- Identifies a gear reducer and gives room for its ratings, read from above.
- It lies on a machined flat on top of the painted case, 56 mm along the shafts and about 79 mm across.
- Two drive rivets hold it: 3 mm shanks, 5.2 mm heads.
- From the flat's centre, the rivet holes are 21 mm toward the motor and 30 mm to each side.
- It carries no load, but meets dust, water, oil and wiping for the life of the unit.
- 600 a year.

A flat sheet is enough here. I choose 5052-H32 aluminium, 0.8 mm thick, which does not rust when its surface is scratched. It is laser cut, so outline and holes come from one operation.

At 54 by 74 mm it uses most of the flat and leaves 1 mm at each end and about 2 mm at each side. The corners have a 2 mm radius so that they don't catch a cloth or a hand.

The two holes are 3.4 mm. That gives the 3 mm rivets 0.4 mm of play for errors in the drilled case, while the 5.2 mm heads still cover them. Both holes are near one edge, which leaves the rest of the face clear for text.

The model, in CadQuery:

```python
"""Nameplate."""

import cadquery as cq

PLATE_L = 54
PLATE_W = 74
PLATE_T = 0.8
PLATE_R = 2
RIVETS = [(21, -30), (21, 30)]
RIVET_HOLE = 3.4

result = (
    cq.Workplane("XY")
    .rect(PLATE_L, PLATE_W)
    .extrude(PLATE_T)
    .edges("|Z")
    .fillet(PLATE_R)
    .faces(">Z")
    .workplane(origin=(0, 0, PLATE_T))
    .pushPoints(RIVETS)
    .hole(RIVET_HOLE)
)
```
